Insulating body for one deck of a 16 A, 690 V cam switch; three are stacked at 16 mm pitch, so 180,000 a year. From the shaft's axis, Y up, both sides alike:
- Stack radius 34.5; 11 mm clear between floors.
- Cam: radius 12.5, hubs 14 across, borne by the floors.
- Followers above and below: 6 wide, with 2.3 mm guide pegs, from Y 9.5 to 22.7.
- Bridges 27.6 x 9, undersides at Y 20.7 to 22.7.
- Fixed contacts: 2 mm strip, outer faces at Y ±18.3 from X 6; ears 10.5 long.
- M4 terminal seats at (23.2, 13.1), leaning up 40°, and (24.6, −18.8), leaning 65°; driver from above.
- Chamber covers: radius 34.5, 1.8 mm legs sloping 35° from (14.3, 20).
- Tie sleeves: 4.9, at X ±18.
- Locating spigots: 3.4, at (±12.5, 11).
- Number tags: dovetail 10 to 8.4 wide, 1.6 thick, at X 22.3.
- Terminals at +X lead to the motor and differ in potential between decks; at −X comb links make each row one pole.
- Wire clamps: 8.6 long, centred on the terminal seats.
- Cross links, at +X on two of the decks: 1.2 mm strip, rising behind the lower screws, up to 6.5 from their axes.

The body holds hot terminals in place, so it is phenolic, which doesn't soften. It is a 5 mm floor with 11 mm walls toward the rear. The slots between the walls open that way, so one core forms them and the next floor shuts them.

Contacts and followers need holding at both ends. Keyways 1.5 mm deep in both faces of the floor take their ears and pegs, and 2 mm of solid floor stays between opposite keyways.

Round walls would stand in the driver's way to the lower screws. Each side therefore has a 90° waist, its root rounded to 7 mm, and the tag's dovetail lies there.

On the +X side, a groove 2 mm wide and 3 deep runs along the floor's rim beside the terminals and lengthens the creepage path between decks. It costs a side slide in the mould. The −X side needs none and stays plain.

The thick walls between cam and lower terminals are cored to within 3 mm of the front face.

The part in FreeCAD (millimetres):

```python
"""Deck. Its walls stand toward the rear, and the next floor shuts its slots. The comb links lie on its -X side."""

import FreeCAD as App
import Part
from FreeCAD import Vector
from math import atan2, cos, pi, radians, sin, sqrt, tan

RADIUS = 34.5
FLOOR = 5
POCKET = 11
PITCH = FLOOR + POCKET
WAIST, WAIST_R, BLEND_R = 19, 7, 7  # apex of the square notch, its root radius, its blends
WALL = 2.4
FACE_WALL = 3
DRAFT = 0.8
SPREAD = PITCH * tan(radians(DRAFT))  # of a drafted wall, from the front face to the rear
PLAY = 0.15  # a side, between mouldings
TIE_SPACING = 36
TIE_BOSS_R = 5.5
SLEEVE_HOLE = 5.2
SPIGOT_AT, SPIGOT_D, SPIGOT_H = (12.5, 11), 3.4, 2
KEY, KEY_PLAY = 1.5, 0.1  # contacts and followers are keyed this deep into both faces of a floor, and 2 mm stays solid between; the covers' rear grooves are 1.8 deep and leave 1.7
RIM_GROOVE, RIM_DEPTH, RIM_FROM = 2, 3, 23.6  # over 10 mm of creepage between the motor terminals of two decks
CORING_X, CORING_Y = 19, (-13, -5.2)  # limits of the pocket in a deck's thickest walls
HUB_R = 7
CAM_R = 12.5
NOTCH_R = 8.7
FOLLOWER_W = 6
PEG = 2.3
STRIP = 1.2
BEND_R = 1
CONTACT = 2
CONTACT_BEND_R = 1.6
CONTACT_Y = 18.3
CONTACT_IN = 6
CONTACT_END = 4.5
EAR_L = 10.5  # the ears of a fixed contact take the wire's pull
RIVET_X = 10
RIVET_D = 5
RIVET_H = 1.2
GAP = 2
UNDER_BRIDGE = 1.5
COVER_R, COVER_APEX, COVER_SLOPE, COVER_LAP = RADIUS, 10, 35, 1.5
COVER_ARCH = 2.1
COVER_SIDE = 1.8
CHAMBER_W, COVER_SEAT, TONGUE_R = 28.6, 31.8, 30
UPPER_AT, UPPER_LEAN = (23.2, 13.1), 40
LOWER_AT, LOWER_LEAN = (24.6, -18.8), 65
TERMINAL_SCREW, TIP_ROOM = 8, 6.4
CLAMP_L = 8.6
TAG_W = 8.4
TAG_FOOT = 10
TAG = 1.6
TAG_X = 22.3
BRIDGE_Y = CONTACT_Y + 2 * RIVET_H + GAP
TIES = [(TIE_SPACING / 2, 0), (-TIE_SPACING / 2, 0)]
SPIGOTS = [(side * SPIGOT_AT[0], SPIGOT_AT[1]) for side in (1, -1)]
ORIGIN, X_AXIS, Y_AXIS, Z_AXIS = Vector(0, 0, 0), Vector(1, 0, 0), Vector(0, 1, 0), Vector(0, 0, 1)
# X along the wire, Y along the screw
UPPER = App.Placement(Vector(*UPPER_AT), App.Rotation(Z_AXIS, UPPER_LEAN - 90))
LOWER = App.Placement(Vector(*LOWER_AT), App.Rotation(Z_AXIS, LOWER_LEAN - 90))


def line(start, end):
    return Part.LineSegment(start, end).toShape()


def arc(start, middle, end):
    return Part.Arc(start, middle, end).toShape()


def narrowing(depth):
    """What a drafted wall gives way over a depth."""
    return depth * tan(radians(DRAFT))


def with_mirrored(shape):
    """A shape and its image on the other side of the XZ plane."""
    return shape.fuse(shape.mirror(ORIGIN, Y_AXIS))


def core(left, bottom, right, top, seat=App.Placement(), spread=SPREAD, depth=POCKET):
    """A rectangular core, let in from the deck's rear and narrowing by the draft. Its limits hold where it has lost the spread."""
    inner = spread - narrowing(depth)
    # the wedge tapers along its Y, which is then stood up
    body = Part.makeWedge(
        left - inner, PITCH - depth, -top - inner, -top - spread, left - spread,
        right + inner, PITCH, -bottom + inner, -bottom + spread, right + spread,
    )
    body.Placement = seat.multiply(App.Placement(ORIGIN, App.Rotation(X_AXIS, 90)))
    return body


def vee(apex, height):
    """A wedge with the covers' slope, that opens upward from a point on the Y axis."""
    rise = apex + 2 * RADIUS * tan(radians(COVER_SLOPE))
    corners = [Vector(0, apex, 0), Vector(2 * RADIUS, rise, 0), Vector(-2 * RADIUS, rise, 0)]
    return Part.Face(Part.makePolygon(corners + corners[:1])).extrude(Vector(0, 0, height))


def waisted(inset=0, z=0):
    """Outline of the decks, the end plate and the rear cover."""
    rim, blend, root = RADIUS - inset, BLEND_R - inset, WAIST_R + inset
    # centres of a blend and of the notch's root
    across = WAIST - BLEND_R * sqrt(2)
    blend_y = (sqrt(2 * (RADIUS - BLEND_R) ** 2 - across**2) - across) / 2
    blend_x = blend_y + across
    root_x = WAIST + WAIST_R * sqrt(2)

    lean = atan2(blend_y, blend_x)
    middle = (lean - pi / 4) / 2
    x1, y1 = rim * cos(lean), rim * sin(lean)
    x2, y2 = blend_x + blend * cos(middle), blend_y + blend * sin(middle)
    x3, y3 = blend_x + blend * sqrt(0.5), blend_y - blend * sqrt(0.5)
    x4, y4 = root_x - root * sqrt(0.5), root * sqrt(0.5)

    edges = []
    for s in (1, -1):
        edges += [
            arc(Vector(s * x1, s * y1, z), Vector(0, s * rim, z), Vector(-s * x1, s * y1, z)),
            arc(Vector(-s * x1, s * y1, z), Vector(-s * x2, s * y2, z), Vector(-s * x3, s * y3, z)),
            line(Vector(-s * x3, s * y3, z), Vector(-s * x4, s * y4, z)),
            arc(Vector(-s * x4, s * y4, z), Vector(-s * (root_x - root), 0, z), Vector(-s * x4, -s * y4, z)),
            line(Vector(-s * x4, -s * y4, z), Vector(-s * x3, -s * y3, z)),
            arc(Vector(-s * x3, -s * y3, z), Vector(-s * x2, -s * y2, z), Vector(-s * x1, -s * y1, z)),
        ]
    return Part.Wire(edges)


def contact_slot(seat, lean):
    """Runs from the contact's inner end, level to its bend, and out under the screw."""
    turn = radians(90 - lean)
    bend = CONTACT_BEND_R + CONTACT / 2
    level = (CONTACT_Y - CONTACT / 2) * (1 if seat.Base.y > 0 else -1)

    def outline(play, z):
        half = CONTACT / 2 + play
        end = seat.multVec(Vector(CONTACT_END + play, -CONTACT / 2, 0))
        bend_x = end.x - (level - end.y) / tan(turn) - bend * tan(turn / 2)

        def around(r, angle):
            return Vector(bend_x + r * sin(angle), level - bend + r * cos(angle), z)

        inner, outer = bend - half, bend + half
        start_1 = Vector(CONTACT_IN - play, level - half, z)
        start_2 = Vector(CONTACT_IN - play, level + half, z)
        end_1 = Vector(end.x - half * sin(turn), end.y - half * cos(turn), z)
        end_2 = Vector(end.x + half * sin(turn), end.y + half * cos(turn), z)
        return Part.Wire([
            line(start_1, around(inner, 0)),
            arc(around(inner, 0), around(inner, turn / 2), around(inner, turn)),
            line(around(inner, turn), end_1),
            line(end_1, end_2),
            line(end_2, around(outer, turn)),
            arc(around(outer, turn), around(outer, turn / 2), around(outer, 0)),
            line(around(outer, 0), start_2),
            line(start_2, start_1),
        ])

    play = KEY_PLAY + SPREAD
    return Part.makeLoft([outline(play - narrowing(POCKET), FLOOR), outline(play, PITCH)], True, True)


def cover_inside(height, play=0):
    width = CHAMBER_W - 2 * play
    return (
        vee(COVER_APEX + (COVER_SIDE + play) / cos(radians(COVER_SLOPE)), height)
        .common(Part.makeCylinder(COVER_R - COVER_ARCH - play, height))
        .fuse(Part.makeBox(width, BRIDGE_Y + GAP, height, Vector(-width / 2, 0, 0)))
    )


def keyways():
    """Slots in both faces of a floor, for the contacts' ears and the followers' pegs."""
    peg_l = BRIDGE_Y + 2 * PLAY - NOTCH_R
    peg_y = NOTCH_R + peg_l / 2
    ear_x, ear_y = CONTACT_IN + EAR_L / 2, CONTACT_Y - CONTACT / 2
    ear_l, ear_w, peg_w = EAR_L + 2 * KEY_PLAY, CONTACT + 2 * KEY_PLAY, PEG + 2 * KEY_PLAY
    slots = []
    for s in (1, -1):
        for x in (ear_x, -ear_x):
            slots.append(Part.makeBox(ear_l, ear_w, KEY, Vector(x - ear_l / 2, s * ear_y - ear_w / 2, 0)))
        slots.append(Part.makeBox(peg_w, peg_l, KEY, Vector(-peg_w / 2, s * peg_y - peg_l / 2, 0)))
    return slots[0].multiFuse(slots[1:])


def front_slots():
    """In a floor's front face: the keyways, and slots for the covers' tongues."""
    tongues = vee(COVER_APEX, KEY).cut(cover_inside(KEY)).common(Part.makeCylinder(TONGUE_R + PLAY, KEY))
    return with_mirrored(tongues).fuse(keyways())


def deck_slots(behind_screw):
    """The room between the walls on one side of a deck."""
    chamber, stop, level = CHAMBER_W / 2, CONTACT_IN - KEY_PLAY, CONTACT_Y - CONTACT / 2
    rivet, rivet_y = (RIVET_D - 0.6) / 2, CONTACT_Y - CONTACT
    cover_seat = App.Placement(Vector(0, COVER_APEX - PLAY, 0), App.Rotation(Z_AXIS, COVER_SLOPE))
    slots = with_mirrored(  # contact chamber and cover's seat
        core(stop, level, chamber, RADIUS)
        .fuse(core(RIVET_X - rivet, rivet_y - 1, RIVET_X + rivet, rivet_y + 1))
        .fuse(core((chamber - 0.5) / cos(radians(COVER_SLOPE)), 0, 2 * RADIUS, 20, cover_seat))
    )
    for seat, lean, behind in ((UPPER, UPPER_LEAN, CLAMP_L / 2 + 2), (LOWER, LOWER_LEAN, behind_screw)):  # contact slots and terminal pockets
        slots = slots.fuse(contact_slot(seat, lean)).fuse(core(-behind, -CONTACT / 2, RADIUS, RADIUS / 2, seat))
    # leaves a wall that shuts the chamber over the upper contact
    slots = slots.fuse(core(chamber + 3.4, level, RADIUS, RADIUS))
    # room for the screw's tip
    tip = TERMINAL_SCREW - 1.5
    return slots.fuse(core(-TIP_ROOM / 2, -tip, TIP_ROOM / 2, tip, UPPER))


def deck_coring(behind_screw):
    """The pocket in the wall between the cam and a lower terminal."""
    corner = 0.8
    # spanned by the centres of the rounded corners
    middle = Part.makePlane(
        CORING_X - corner, CORING_Y[1] - CORING_Y[0] - 2 * corner, Vector(0, CORING_Y[0] + corner, 0)
    )
    cam = Part.makeCylinder(CAM_R + 0.5 + WALL + corner, 2, Vector(0, 0, -1))
    terminal = Part.makeBox(RADIUS, 2 * RADIUS, 2, Vector(-behind_screw - WALL - corner, -RADIUS, -1))
    terminal.Placement = LOWER
    middle = middle.cut(cam).cut(terminal).Faces[0]

    front = middle.makeOffset2D(corner - narrowing(PITCH - FACE_WALL)).Wires[0]
    rear = middle.makeOffset2D(corner).Wires[0]
    return Part.makeLoft(
        [front.translated(Vector(0, 0, FACE_WALL)), rear.translated(Vector(0, 0, PITCH))], True, True
    )


def rim_groove():
    """Runs round the floor's edge on the motor's side."""
    widening = 2 * RADIUS * tan(radians(DRAFT))

    def section(x, width, height):
        y, low, high = width / 2, (FLOOR - height) / 2, (FLOOR + height) / 2
        corners = [Vector(x, -y, low), Vector(x, y, low), Vector(x, y, high), Vector(x, -y, high)]
        return Part.makePolygon(corners + corners[:1])

    groove = Part.makeLoft(
        [
            section(RIM_FROM, 2 * RADIUS, RIM_GROOVE),
            section(RIM_FROM + RADIUS, 2 * RADIUS + widening, RIM_GROOVE + widening),
        ],
        True,
    )
    return groove.cut(Part.Face(waisted(RIM_DEPTH)).extrude(Vector(0, 0, FLOOR)))


def dovetail_outline(play, z):
    slope = (TAG_FOOT - TAG_W) / 2 / TAG
    aside = play * sqrt(1 + slope**2)
    foot = TAG_FOOT / 2 + aside + slope * play
    head = TAG_W / 2 + aside - slope * play
    left, right = TAG_X - play, TAG_X + TAG + play
    corners = [Vector(left, -foot, z), Vector(right, -head, z), Vector(right, head, z), Vector(left, foot, z)]
    return Part.makePolygon(corners + corners[:1])


comb_side, motor_side = CLAMP_L / 2 + 0.4, CLAMP_L / 2 + BEND_R + STRIP + 0.2  # room behind the lower screws, also for a cross link

# the tie bosses show as round ribs between the tags
deck = Part.makeLoft([waisted(), waisted(SPREAD, PITCH)], True, True)
boss = Part.makeCone(TIE_BOSS_R, TIE_BOSS_R - SPREAD, PITCH, Vector(-TIE_SPACING / 2, 0, 0))
deck = deck.fuse(boss).fuse(boss.mirror(ORIGIN, X_AXIS))

# cam's room and followers' slots
guide, guide_top = FOLLOWER_W / 2 + PLAY, BRIDGE_Y - GAP - UNDER_BRIDGE
cam_r = CAM_R + 0.5 + SPREAD
cam_room = Part.makeCone(cam_r - narrowing(POCKET), cam_r, POCKET, Vector(0, 0, FLOOR))
cam_room.rotate(ORIGIN, Z_AXIS, 90)  # its seam falls in a follower's slot
deck = (
    deck.cut(cam_room)
    .cut(core(-guide, -RADIUS, guide, RADIUS))
    .cut(core(-RIVET_X, guide_top, RIVET_X, RADIUS))
    .cut(core(-RIVET_X, -RADIUS, RIVET_X, -guide_top))
)

deck = deck.cut(deck_slots(comb_side).mirror(ORIGIN, X_AXIS)).cut(deck_coring(comb_side).mirror(ORIGIN, X_AXIS))
deck = deck.cut(deck_slots(motor_side)).cut(deck_coring(motor_side))
deck = deck.cut(rim_groove())
deck = deck.cut(front_slots()).cut(keyways().translated(Vector(0, 0, FLOOR - KEY)))

# the covers stand in these
groove_depth = COVER_LAP + 2 * PLAY
grooves = with_mirrored(
    vee(COVER_APEX - PLAY, groove_depth)
    .cut(cover_inside(groove_depth, PLAY))
    .fuse(Part.makeBox(CHAMBER_W, RADIUS, groove_depth, Vector(-CHAMBER_W / 2, COVER_SEAT - 1.5, 0)))
)
deck = deck.cut(grooves.translated(Vector(0, 0, FLOOR - groove_depth)))

# room for the lower screws' tips, over a ledge
tips_depth = (POCKET + TIP_ROOM) / 2
comb_lower = App.Placement(Vector(-LOWER_AT[0], LOWER_AT[1], 0), App.Rotation(Z_AXIS, 90 - LOWER_LEAN))
deck = deck.cut(core(-TIP_ROOM / 2, -2 * TIP_ROOM, 1.5 * TIP_ROOM, 0, LOWER, spread=0, depth=tips_depth))
deck = deck.cut(core(-1.5 * TIP_ROOM, -2 * TIP_ROOM, TIP_ROOM / 2, 0, comb_lower, spread=0, depth=tips_depth))

dovetail_l = TAG_W + 2 * PLAY
dovetail = Part.makeLoft(
    [dovetail_outline(PLAY - narrowing(dovetail_l), PITCH - dovetail_l), dovetail_outline(PLAY, PITCH)], True, True
)
deck = deck.cut(dovetail).cut(dovetail.mirror(ORIGIN, X_AXIS))

for x, y in SPIGOTS:
    deck = deck.fuse(Part.makeCylinder(SPIGOT_D / 2, SPIGOT_H, Vector(x, y, PITCH)))
    deck = deck.cut(Part.makeCylinder(SPIGOT_D / 2 + PLAY, SPIGOT_H + 0.5, Vector(x, y, 0)))

# the cams' bearing and the ties' holes widen toward the rear
deck = deck.cut(Part.makeCone(HUB_R + PLAY, HUB_R + PLAY + narrowing(FLOOR), FLOOR))
for x, y in TIES:
    deck = deck.cut(Part.makeCone(SLEEVE_HOLE / 2, SLEEVE_HOLE / 2 + SPREAD, PITCH, Vector(x, y, 0)))

result = deck.removeSplitter()
Part.show(result)
```
